A spool of fibre cable must not overrun when the robot stops. This pad rubs on the side of the spool's PVC flange to brake it lightly.

- The pad slides in a blind hole, 10.2 across and 10 deep, in a fixed steel support. The hole's mouth is 6 mm from the flange, and its axis 21 mm from the spool's.
- A spring pushes it: 7.2 mm outside, 18 long when free, about 20 N when 14 long. It bears on the bottom of the hole.
- Wanted: about 1.7 N of pull on the cable at 81 mm radius.
- The pad must follow the flange as it wears, and must not score it.
- Wet and dusty; no static charge.
- 20 a year.

The pull asks for 1.7 × 81 / 21 = 6.6 N of friction at the pad. With 20 N behind it that is a coefficient of 0.33, to be tested in the wet. Antistatic acetal slides in the steel hole without grease and is kind to PVC.

From the flange to the bottom of the hole is 16 mm. The spring should be 14 long there, so it must bear 2 mm behind the rubbing face. The pad is therefore a cup: 10 across, 14 long, bored 7.6 from behind with a flat bottom and leaving a 2 mm front. That front is also the wear stock.

With 8 mm in the hole and 6 outside, it is guided well enough not to tilt and jam, and 2 mm remain behind it for a flange that wobbles. Spring and flange keep it in place, so it needs no fastening. It is turned from rod and bored in one chucking: drilled short, then finished to depth with a 7.6 flat-ended cutter. A plain drill's point is 2.3 mm long and would break through the 2 mm front.

The model, in build123d:

```python
"""Drag pad."""

from build123d import *

class Round:
    """A turned form: steps of (diameter, end station) outside and inside, beginning at the station `start`.

    (d, end, d at the end) is a cone, a diameter of 0 inside is solid. The piece's own origin is at `start`.
    """

    def __init__(self, start, outside, inside=(), edge=0.5):
        self.start, self.end, self.edge = start, outside[-1][1], edge
        self.length = self.end - start
        self.outside, self.inside = outside, inside or [(0, self.end)]
        self.d = max(step[0] for step in outside)
        self.at = Pos(0, 0, start)

    def z(self, station):
        return station - self.start

    def corners(self, steps):
        starts = [self.start, *(step[1] for step in steps)]
        points = [p for z, (d, end, *cone) in zip(starts, steps) for p in ((d / 2, self.z(z)), ((cone or [d])[0] / 2, self.z(end)))]
        return [p for p, before in zip(points, [None, *points]) if p != before]

    def line(self, way):
        """(radius, z) along the outside (1) or inside (-1), with a lead-in chamfer at every edge but those of grooves."""
        own, other = (self.corners(steps) for steps in (self.outside, self.inside)[::way])
        path, out = [other[0], *own, other[-1]], []
        for before, (r, z), after in zip(path, path[1:], path[2:]):
            face, run = (before, after) if before[1] == z else (after, before)
            groove = face in own and any(way * q >= way * r - 3 for q, at in own if 0 < (z - at) * (run[1] - z) / (abs(run[1] - z) or 1) < 3 and q != face[0])
            size = round(min(self.edge, 0.35 * abs(face[0] - r), 0.35 * abs(run[1] - z)), 1)
            if r and size and face[1] == z and run[0] == r and way * face[0] < way * r and not groove:
                pair = [(r - way * size, z), (r, z + (size if run[1] > z else -size))]
                out += pair if face is before else pair[::-1]
            else:
                out.append((r, z))
        return out

    def section(self):
        return half_section(self.line(1) + self.line(-1)[::-1])


DRAG_PAD = Round(0, [(10, 14)], [(0, 2), (7.6, 14)])


def half_section(points):
    with BuildSketch() as half:
        Polygon(*points, align=None)
    return Plane.XZ * half.sketch


form = DRAG_PAD

with BuildPart() as turned:
    revolve(form.section(), Axis.Z)

result = turned.part
```
